A position sensor in a micro servo must follow the output shaft without any play of its own, and this small part joins the two. The output shaft has a D-shaped pocket 2.7 mm across, with its flat 0.2 mm deep. The pocket is 1.9 mm deep and lies at the end of a 3.5 mm bore, which a fixed bearing post fills to 0.1 mm short of the pocket's mouth. The sensor's shaft comes up through the post and reaches 1.65 mm into the pocket. It is 1.2 mm across, with a flat 0.25 mm deep on the same side. The output swings 90 degrees each way at up to 857 degrees a second, the torque is only the sensor's friction, and the inside may reach 75 C. 6,000 a year.

No play means no clearance on either side at any tolerance limit, and a rigid part would then crack or refuse to go on. Acetal gives way by a few hundredths, keeps its spring in grease at 75 C and moulds accurately at this size.

The outside is 2.74 mm across and the hole 1.16 mm. Each is 0.04 mm tight on its neighbour, with 0.8 mm of wall between them to take the squeeze. Both have a flat, so the torque doesn't rely on friction and the shaft can be fitted in one position only.

A length of 1.8 mm keeps the coupler inside the pocket and clear of the post. It is pressed in from below, so the upper outer edge has a 0.15 mm chamfer. The sensor's shaft enters later and unseen, so the lower mouth of the hole has a larger one of 0.25 mm.

The part in build123d (millimetres):

```python
"""Sensor coupler. Tight in the output shaft and on the potentiometer's shaft, so the sensor follows without play. Its flats let the output go on one way only."""

from build123d import *

SEAT_LEAD_IN = 0.15
SHAFT_LEAD_IN = 0.25
COUPLER_D, COUPLER_FLAT, COUPLER_L, COUPLER_PRESS = 2.7, 0.2, 1.8, 0.04
SENSOR_SHAFT_D = 1.2
SENSOR_FLAT = 0.25


def flatted(diameter, depth):
    """A D section, with its flat toward +y."""
    with BuildSketch() as section:
        Circle(diameter / 2)
        with Locations((0, diameter / 2 - depth)):
            Rectangle(diameter, diameter, align=(Align.CENTER, Align.MIN), mode=Mode.SUBTRACT)
    return section.sketch


with BuildPart() as coupler:
    extrude(flatted(COUPLER_D + COUPLER_PRESS, COUPLER_FLAT), COUPLER_L)
    chamfer(coupler.edges().group_by(Axis.Z)[-1], SEAT_LEAD_IN)
    extrude(flatted(SENSOR_SHAFT_D - COUPLER_PRESS, SENSOR_FLAT), COUPLER_L, mode=Mode.SUBTRACT)
    chamfer(coupler.faces().sort_by(Axis.Z)[0].inner_wires()[0].edges(), SHAFT_LEAD_IN)

result = coupler.part
```
